- Keeps liquid foam away from the leads inside a drone's wing while the wing is filled. It stays in for good.
- Distances run outboard from the wing's root face.
- At 10 it meets the back of a plug, 36 × 12 with 3 mm corners, inside a rib opening 0.1 larger all round; that rib ends at 12.
- At 276 a second rib begins, with a pocket of the same section 2 deep.
- At 145 a thin rib has a window 49 × 14 round its path.
- Inside run two 5 mm power leads, one 3 mm signal cable and three 1.3 mm servo wires, side by side.
- The foam presses with about 10 kPa as it rises.
- Two for each aircraft, 120 a year; −10 to +50 °C afterwards.

A leak would set foam round the leads and plugs, so I want one closed tube without a seam. Sintered PA12 gives that without a tool.

The outside is 35.6 by 11.6 mm with 2.8 mm corners, 0.2 mm a side less than the plug. It fits both ribs with 0.3 mm a side for adhesive and passes the middle rib's window. Sintering can make the duct 0.3 mm too wide, and with the plug's full section, which has only 0.1 mm a side, it could bind. At its widest this one is 35.9 mm, and still enters an opening that takes the plug.

The length is 267 mm, 1 mm less than from the plug's back to the floor of the far pocket. Sintering can make the duct 0.8 mm too long or too short, and one of the full 268 mm could hold the plug proud of the root face. This one keeps 0.2 to 1.8 mm of end play. It is bonded midway in that play, so that each end reaches at least 1.1 mm into its rib, and adhesive all round shuts both ends in. Each one is still tried dry with the plug flush with the root face, as the ribs stray a little too.

The wall is 0.8 mm. Foam at 10 kPa bends the 30 mm wide flats by about 0.9 mm each, as the corners turn with them, and stresses them to 7 MPa. That is harmless: the bore is still 8.2 mm high in the middle, and the thickest lead is 5 mm. The bore of 34 by 10 mm leaves the leads room to lie flat and to be drawn through later.

The model, in CadQuery:

```python
"""Lead duct."""

import cadquery as cq

ROOT = 110
BOOM_RIB = 30
PLUG = (12, 36, 10)
ROOT_PLUG = (55, 7.5)
DUCT_WALL = 0.8
DUCT_EASE, DUCT_PLAY = 0.2, 1  # less than the plug's section on each side, and than the room's length, for sintering's spread
BOOM_X = 401

DUCT_ENDS = (ROOT + PLUG[2], BOOM_X - BOOM_RIB / 2 + 2)


def duct_section(grown):
    return (
        cq.Sketch()
        .rect(PLUG[1] + 2 * grown, PLUG[0] + 2 * grown)
        .vertices()
        .fillet(3 + grown)
    )


def make_lead_duct():
    """Keeps the foam off the leads from the root's plug to the second rib, which carries the boom.
    z runs along the duct from its middle, which lies 144 outboard of the root face; x points aft and y up"""
    half = (DUCT_ENDS[1] - DUCT_ENDS[0] - DUCT_PLAY) / 2
    middle = cq.Workplane("XY").center(*ROOT_PLUG)
    bore = middle.placeSketch(duct_section(-DUCT_EASE - DUCT_WALL)).extrude(half, both=True)
    return middle.placeSketch(duct_section(-DUCT_EASE)).extrude(half, both=True).cut(bore)


result = make_lead_duct()
```
